This panel closes the back of a key vending cabinet that stands in a dry, locked staff room; 5 are needed a year. Measured from the cabinet's underside and its centreline, it stands on the floor board at 6 mm, ends level with the frame's top at 1,570 mm, and fills the width between 436 mm left and right, where a side panel meets one edge. It touches the frame only at two horizontal 20 mm bars, centred 120 and 1,001 mm up, whose grooves take M4 nuts anywhere along their length; it carries its own weight and an occasional knock, and nothing may stand proud of its outer face, since the cabinet may be pushed against a wall.

The panel only has to cover and stay flat, so I take 6 mm MDF, laser-cut to 872 x 1,564 mm and painted. It weighs about 6 kg and stands on the floor board, so the screws only hold it back against the bars.

Each bar gets four M4 screws, at 130 and 390 mm either side of the centreline. That is 260 mm between screws and 46 mm to the side edges, far enough in not to split the board. The holes are countersunk 0.6 mm deeper than the heads need, which keeps the outer face free for a wall.

Above the upper bar 559 mm of board stand free. A hand can push that edge in, which is acceptable in a locked room and saves a third bar.

CAD program (CadQuery, mm):

```python
"""Rear panel."""

import cadquery as cq

INCH = 25.4
CLEAR = {2.5: 2.9, 3: 3.4, 4: 4.5, 5: 5.5, 6: 6.6}
SUNK_HEAD = 2.24  # ISO 10642 head over thread diameter
BAR = 20
WIDTH = 872
PANEL = 6
LOWER_POST, UPPER_POST = 48 * INCH, 12 * INCH
SILL = PANEL + BAR
SEAM = SILL + LOWER_POST
HEIGHT = SEAM + UPPER_POST + BAR
REAR_TIES = (120, 1001)
WALL_HEIGHT = HEIGHT - PANEL
PANEL_SINK = 0.6
REAR_SCREWS = [(y, z) for z in REAR_TIES for y in (-390, -130, 130, 390)]


def make_panel(size, centre, screws):
    """A fibreboard sheet with its outer face at z = 0."""
    head = SUNK_HEAD * 4 + 2 * PANEL_SINK
    return (
        cq.Workplane("XY")
        .moveTo(*centre)
        .rect(*size)
        .extrude(-PANEL)
        .faces(">Z")
        .workplane(origin=(0, 0, 0))
        .pushPoints(screws)
        .cskHole(CLEAR[4], head, 90)
    )


WALL_Z = PANEL + WALL_HEIGHT / 2
REAR_PANEL = dict(size=(WIDTH, WALL_HEIGHT), centre=(0, WALL_Z), screws=REAR_SCREWS)

result = make_panel(**REAR_PANEL)
```
